In a switchboard support, two of these identical insulators face each other, one under and one over four poles of copper bars on edge. Either face may be turned inward.

Positions are from mid-length:
- Poles at ±57.5 and ±172.5 mm. Bars are 100 x 10 mm, corners R1, at -22.5, +2.5 and +22.5 mm from the pole's middle; on the other face at -7.5, +2.5 and +22.5 mm.
- Earthed M6 studs at 0 and ±115 mm, in 20 mm posts 105.7 mm long, ends chamfered 1 mm, clamped at 3 kN. Bar seats lie 100.7 mm apart.
- Below: a flat steel deck, 28 mm wide, with a 5.2 mm high M6 nut round each stud. Studs end 147.7 mm above it.
- Above: 18 mm washers and M6 nuts, 9.3 mm high together, tightened by socket.
- Side force 3.65 kN a pole, neighbours opposed; weight 105 N a pole.
- Bars reach 105 °C. Bar to deck: 16 mm along surfaces.
- 6,000 a year.

The piece must insulate, stay clamped while hot and take a heavy side force. Polyester SMC with long glass does this, and 6,000 a year justify a compression mould.

- One face has three slots a pole, 7 mm deep; the other a double and a single, 6.5 mm deep. Floors are 0.25 mm wider than the bars, and roots are R1 like their corners.
- At 28.5 mm high, a 15 mm neck remains between opposite slots. The side force puts about 8 MPa of pull and 36 MPa of bending in it, against 90 in tension.
- Wells sink 2.5 mm below the slot floors in both faces, because the posts are 5 mm longer than the gap between bar seats. At 21 mm across they also take washer, nut and socket.
- Rims 2 mm high stand on the deck. The end pair supports the outer poles.
- Seven blind holes from the back core the thick lands, so that they cure through. Draft is 1°.

CAD program (FreeCAD, mm):

```python
"""Comb. The two-slot face lies on z = 0, where the mould parts."""

import FreeCAD as App
import Part
from FreeCAD import Vector
from math import cos, radians, sin, tan

PITCH = 115
BAR_T = 10
POLES = [PITCH * (i - 1.5) for i in range(4)]
TIES = [-PITCH, 0, PITCH]
COMB_L, COMB_W, COMB_H = 456, 30, 28.5
DRAFT, CORNER_R, EDGE_R = 1, 1.5, 0.5
SLOT_PLAY, SLOT_LEAD, ROOT_R = 0.25, 0.4, 1
THREE_SLOTS, THREE_DEPTH = [(-22.5, 1), (2.5, 1), (22.5, 1)], 7  # place from the pole's middle, bars in the slot
TWO_SLOTS, TWO_DEPTH = [(-2.5, 2), (22.5, 1)], 6.5
GROOVE_X, GROOVE_DEPTH = 129.5, 1  # marks off the fourth pole
END_WELL = 215
WELLS = [-END_WELL, *TIES, END_WELL]
RIM_D, RIM_H, WELL_D = 24.5, 2, 21
WELL_SINK, TIE_HOLE = 2.5, 7.5  # in either face the wells go so much deeper than the slots
CORE_D, CORE_DEPTH, CORE_Z = 7, 20, 13  # seven holes in the back
CORES = [pole - 27 for pole in POLES] + [tie - 21.5 for tie in TIES]
EJECTOR_D, EJECTOR_DEPTH = 5, 0.2
EJECTORS = [-185, -140, -90, -65, -25, 25, 50, 140, 185]
RIM_EJECTOR_D, RIM_EJECTOR_R, RIM_EJECTOR_ANGLE = 4, 15.5, 132

SLOPE = tan(radians(DRAFT))
X_AXIS = Vector(1, 0, 0)


def outline(inset, z):
    """The rounded outline of the comb at height z, drawn in by inset."""
    radius = CORNER_R - inset
    x, y = COMB_L / 2 - CORNER_R, COMB_W / 2 - CORNER_R
    corners = [(x, y, 0), (-x, y, 90), (-x, -y, 180), (x, -y, 270)]
    arcs = [Part.makeCircle(radius, Vector(cx, cy, z), Vector(0, 0, 1), a, a + 90) for cx, cy, a in corners]
    edges = []
    for i, arc in enumerate(arcs):
        edges += [Part.makeLine(arcs[i - 1].Vertexes[-1].Point, arc.Vertexes[0].Point), arc]
    return Part.Wire(edges)


def slot_row(slots, depth):
    """The slots of one face of the comb, with round roots and a lead-in; the face is z = 0 and the floors lie toward +z."""
    lead_depth = SLOT_LEAD / (1 - SLOPE)  # where the 45 degree lead-in meets the drafted wall
    row = []
    for offset, bars in slots:
        mouth = bars * BAR_T + SLOT_PLAY + 2 * depth * SLOPE
        side = [
            (mouth / 2 + SLOT_LEAD, 0),
            (mouth / 2 - lead_depth * SLOPE, lead_depth),
            (mouth / 2 - depth * SLOPE, depth),
        ]
        points = [Vector(x, -COMB_W, z) for x, z in side + [(-x, z) for x, z in reversed(side)]]
        slot = Part.Face(Part.makePolygon(points + points[:1])).extrude(Vector(0, 2 * COMB_W, 0))
        roots = [e for e in slot.Edges if e.BoundBox.ZMin > depth - 0.01 and e.BoundBox.YLength > COMB_W]
        slot = slot.makeFillet(ROOT_R, roots)
        row += [slot.translated(Vector(pole + offset, 0, 0)) for pole in POLES]
    return row


def drafted_pin(diameter, length, base, direction):
    """A round pin that narrows along its direction by the draft."""
    return Part.makeCone(diameter / 2, diameter / 2 - length * SLOPE, length, base, direction)


def well_pin(length, base, direction):
    """The inside of a well, with a round root."""
    pin = drafted_pin(WELL_D, length, base, direction)
    floor = base + direction * length
    return pin.makeFillet(ROOT_R, [e for e in pin.Edges if e.CenterOfMass.isEqual(floor, 0.001)])


comb = Part.makeLoft([outline(0, 0), outline(COMB_H * SLOPE, COMB_H)], True, True)
comb = comb.makeFillet(EDGE_R, [e for e in comb.Edges if e.BoundBox.ZMin > COMB_H - 0.01])

# Bar slots in both faces
top_down = App.Placement(Vector(0, 0, COMB_H), App.Rotation(X_AXIS, 180)).toMatrix()
comb = comb.cut(slot_row(TWO_SLOTS, TWO_DEPTH))
comb = comb.cut([slot.transformed(top_down) for slot in slot_row(THREE_SLOTS, THREE_DEPTH)])

# The groove runs on up both sides
corners = [(GROOVE_DEPTH, 0), (0, GROOVE_DEPTH), (-GROOVE_DEPTH, 0), (0, -GROOVE_DEPTH), (GROOVE_DEPTH, 0)]
square = Part.Face(Part.makePolygon([Vector(x, y, -2 * COMB_H) for x, y in corners]))
groove = square.extrude(Vector(0, 0, 4 * COMB_H))
for y, angle in ((0, 90), (-COMB_W / 2, -DRAFT), (COMB_W / 2, DRAFT)):
    place = App.Placement(Vector(GROOVE_X, y, 0), App.Rotation(X_AXIS, angle))
    comb = comb.cut(groove.transformed(place.toMatrix()))

# Rimmed wells in both faces take a sleeve or a nut
for z, out, depth in (
    (COMB_H, Vector(0, 0, 1), THREE_DEPTH + WELL_SINK),
    (0, Vector(0, 0, -1), TWO_DEPTH + WELL_SINK),
):
    centres = [Vector(x, 0, z) for x in WELLS]
    inward = out * -1
    comb = comb.fuse([drafted_pin(RIM_D, EDGE_R + RIM_H, c + inward * EDGE_R, out) for c in centres])
    comb = comb.removeSplitter()
    comb = comb.cut([well_pin(RIM_H + depth, c + out * RIM_H, inward) for c in centres])
    comb = comb.cut([drafted_pin(TIE_HOLE, COMB_H / 2 - depth, c + inward * depth, inward) for c in centres])

# The thick lands are cored on the neutral plane, to cure through; necks and teeth stay solid
comb = comb.cut(
    [drafted_pin(CORE_D, CORE_DEPTH, Vector(x, COMB_W / 2, CORE_Z), Vector(0, -1, 0)) for x in CORES]
)

# Ejector marks
mark_z = COMB_H - EJECTOR_DEPTH
marks = [Part.makeCylinder(EJECTOR_D / 2, EJECTOR_DEPTH, Vector(x, 0, mark_z)) for x in EJECTORS]
for x in WELLS:
    for angle in (RIM_EJECTOR_ANGLE, RIM_EJECTOR_ANGLE + 180):
        a = radians(angle)
        centre = Vector(x + RIM_EJECTOR_R * cos(a), RIM_EJECTOR_R * sin(a), mark_z)
        marks.append(Part.makeCylinder(RIM_EJECTOR_D / 2, EJECTOR_DEPTH, centre))
comb = comb.cut(marks)

result = comb
Part.show(result)
```
